A window wiper on a wet blast cabinet is swung by a motor with a 24 mm crank at 30 turns a minute, through a link, and this lever turns the link's stroke into a sweep of 70 to 85° at the wiper's spindle; 40 a year, under a hood in damp air. Measured out along the spindle from the cabinet's sheet, a bush's flange ends at 26 mm, the 12 mm spindle ends at 38.2 mm with a flat 1 mm deep over its last 11 mm, and the link lies from 39.1 to 43.1 mm, turning on a shoulder screw with 8 mm of M6 thread. When the blade jams, the stalled motor gives 3.6 N·m at the crank.

The sweep sets the lever's length. With 40 mm between centres, a 24 mm crank swings it through 2 x asin(24 / 40) = 74°, inside the range asked for.

With crank and link square, a stalled motor pushes with 3.6 / 0.024 = 150 N, or 6 N·m at the spindle. Across the bore the lever has 1,008 mm³, so the stress is 6 MPa, with ample reserve for the higher push near dead centre.

It is 24 mm wide with round ends, which leaves 6 mm of wall round the 12 mm bore. An M5 set screw gets its thread there, entering from the end away from the link and bearing on the spindle's flat. The lever is 12 mm thick: the M6 hole holds all 8 mm of the shoulder screw's thread, and the lever fits between bush and link, level with the spindle's end.

The blank is laser-cut from 304 plate; the bore is reamed, as play there would show as slack at the blade.

The model, in build123d:

```python
"""Wiper rocker, about the spindle's axis. z = 0 is its face toward the cabinet's sheet, 26.2 mm out from that."""

from build123d import *

M5 = (5, 0.8)
M6 = (6, 1)
ROCKER = 40
SPINDLE_D = 12
ROCKER_T = 12


def frame(origin, z_dir, x_dir):
    return Plane(origin=origin, x_dir=x_dir, z_dir=z_dir).location


UP = (Align.CENTER, Align.CENTER, Align.MIN)
CUT = Mode.SUBTRACT


def round_bar(d, z0, z1, at=((0, 0),), mode=Mode.ADD):
    """Feature: a cylinder from z0 to z1 at each place."""
    with Locations(*at):
        with Locations((0, 0, z0)):
            Cylinder(d / 2, z1 - z0, align=UP, mode=mode)


def bore(d, z0, z1, at=((0, 0),)):
    """Feature: a hole from z0 to z1 at each place."""
    round_bar(d, z0, z1, at, CUT)


def along_y(x=0, z=0):
    return [frame((x, 0, z), (0, 1, 0), (0, 0, 1))]


def lever_outline(length, width):
    """A bar with round ends, from the origin up +y."""
    with BuildSketch() as bar:
        with Locations((0, length / 2)):
            SlotCenterToCenter(length, width, rotation=90)
    return bar.sketch


with BuildPart() as rocker:
    extrude(lever_outline(ROCKER, 2 * SPINDLE_D), ROCKER_T)
    bore(SPINDLE_D, 0, ROCKER_T)
    bore(M6[0], 0, ROCKER_T, [(0, ROCKER)])
    bore(M5[0], -SPINDLE_D, 0, along_y(0, ROCKER_T / 2))

result = rocker.part
```
